1,200 pistons a year are needed for a 50 mm air cylinder at up to 1.0 MPa, each with a bought double-acting seal (50 x 40 x 3.4 mm) and a brittle magnet ring (49 x 37 x 3 mm) that works outside switches. Its front face, the datum, is clamped against a 47 mm disc that also closes in the magnet; the rod's 14 mm spigot comes 4 mm into it through a 1.5 mm O-ring, and an M10 x 20 bolt with a head 16 mm across, tightened to 25 N m, holds it from the rear. The bolt also takes jolts of 7.6 kN, the rear face lands on a bumper from 30 to 45 mm diameter, inside which a 19 mm pocket in the head cover leaves 9 mm behind that face for the bolt's head, and the piston may be 10.5 mm long.

Turned from 6061-T6 and anodised, the piston gets its spigot bore, magnet seat and seal groove in one chucking, so the seal runs true to the rod.

The magnet sits at the front on a hub 36.8 mm across and 3.2 mm long. That is 0.2 mm longer than the magnet, so the bolt clamps the hub and not the brittle ring. The seal's groove follows, 40 mm at its floor and 3.8 mm wide. Total length is 10.5 mm, and the 49.8 mm outside leaves 0.1 mm all round.

The spigot bore is 4.5 mm deep, so the spigot never touches bottom. Behind it a 3 mm web takes the bolt's head. At 25 N m the bolt pulls about 12.5 kN, more than the jolts; over π x 14 x 3 mm the web's shear is about 95 MPa. A 17.5 mm recess sinks the head partly, inside the bumper's track; the 7 mm that stand out leave 2 mm in the cover's pocket for the bumper to give. The O-ring's groove opens at the front face, where the disc closes it.

The part in FreeCAD (millimetres):

```python
"""Piston."""

import FreeCAD as App
import Part
from FreeCAD import Vector

BORE, STROKE = 50, 50
BODY_L = 94
EDGE, LEAD = 0.3, 0.5  # broken edge, lead-in chamfer
FRONT_SEAT = 10.5
REAR_SEAT = 9.5
GLAND_W = 2
GLAND_DEEP = 1.15
BOLT_CLEAR_D = 11
BOLT_CBORE_D = 17.5
SPIGOT_D = 14
BUMPER_T = 4.5
SHOULDER_L = 2
HOLDER_T = 2.5
MAGNET_BORE = 37
MAGNET_T = 3
MAGNET_PLAY = 0.2
HOLDER_X = FRONT_SEAT + SHOULDER_L + BUMPER_T + STROKE
PISTON_X = HOLDER_X + HOLDER_T
HEAD_X = BODY_L - REAR_SEAT
PISTON_L = HEAD_X - BUMPER_T - PISTON_X
PISTON_D = 49.8
PISTON_GROOVE_D, PISTON_GROOVE_Z, PISTON_GROOVE_W = 40, 5, 3.8
PISTON_RECESS, PISTON_WEB = 4.5, 3


def groove(inner, outer, z, width):
    """A ring between two diameters, cut from z over a width."""
    base = Vector(0, 0, z)
    return Part.makeCylinder(outer / 2, width, base).cut(Part.makeCylinder(inner / 2, width, base))


def half_section(corners):
    """A face to revolve, from corners (diameter, station)."""
    points = [Vector(d / 2, 0, z) for d, z in corners]
    return Part.Face(Part.makePolygon(points + points[:1]))


hub, hub_l = MAGNET_BORE - MAGNET_PLAY, MAGNET_T + MAGNET_PLAY
gland, floor = SPIGOT_D + 2 * GLAND_DEEP, PISTON_RECESS + PISTON_WEB
piston = half_section([
    (gland + 2 * EDGE, 0), (hub - 2 * LEAD, 0), (hub, LEAD), (hub, hub_l), (PISTON_D - 2 * EDGE, hub_l), (PISTON_D, hub_l + EDGE),
    (PISTON_D, PISTON_L - LEAD), (PISTON_D - 2 * LEAD, PISTON_L),
    (BOLT_CBORE_D + 2 * EDGE, PISTON_L), (BOLT_CBORE_D, PISTON_L - EDGE), (BOLT_CBORE_D, floor),
    (BOLT_CLEAR_D, floor), (BOLT_CLEAR_D, PISTON_RECESS), (SPIGOT_D, PISTON_RECESS), (SPIGOT_D, GLAND_W), (gland, GLAND_W), (gland, EDGE),
]).revolve(Vector(0, 0, 0), Vector(0, 0, 1), 360)
piston = piston.cut(groove(PISTON_GROOVE_D, BORE, PISTON_GROOVE_Z, PISTON_GROOVE_W))

result = piston
Part.show(result)
```
